Please design the layer between a plastic spray tank and its steel saddle. The tank is a horizontal cylinder of 250 radius. The saddle below it is a band 40 wide with an inside radius of 252, reaching 50 degrees to each side of the lowest point. Two saddles carry the full tank, about 785 N each, and a ratchet strap over each one adds to that.

The layer must stop the painted steel edge from chafing the tank, grip it against sliding, and stay put when the tank is lifted out. Water, diluted spray chemicals and temperatures up to 40 °C are normal. Quantity: 200 a year.

The gap between tank and saddle is 2, so the liner is a strip of 2 mm sheet. EPDM suits water and most diluted spray chemicals, and rubber grips the smooth tank. A strip cut flat and bent into the saddle needs no mould.

It is 40 wide, the full width of the band, so that no steel edge can touch the tank. It reaches 49 degrees to each side, about 429 long in all. That stops it some 4 short of the saddle's ends, so the rubber has no loose lip for the tank to catch as it is lowered.

Pressure is low: 785 N over a projected 40 × 379 is 0.05 MPa before the strap is tightened, so thin rubber is enough. Glue on the saddle's side keeps it in place when the tank comes out.

CAD program (CadQuery, mm):

```python
"""Saddle liner."""

import math

import cadquery as cq

TANK_R = 250
SADDLE_W = 40
LINER_T = 2
SADDLE_ANGLE = 50


def sector(r0, r1, z0, z1, half):
    """Part of a ring about z, half degrees to each side of -y."""
    s, c = math.sin(math.radians(half)), math.cos(math.radians(half))
    return (
        cq.Workplane("XY", origin=(0, 0, z0))
        .moveTo(-r0 * s, -r0 * c)
        .threePointArc((0, -r0), (r0 * s, -r0 * c))
        .lineTo(r1 * s, -r1 * c)
        .threePointArc((0, -r1), (-r1 * s, -r1 * c))
        .close()
        .extrude(z1 - z0)
    )


liner = sector(TANK_R, TANK_R + LINER_T, -SADDLE_W / 2, SADDLE_W / 2, SADDLE_ANGLE - 1)

result = liner
```
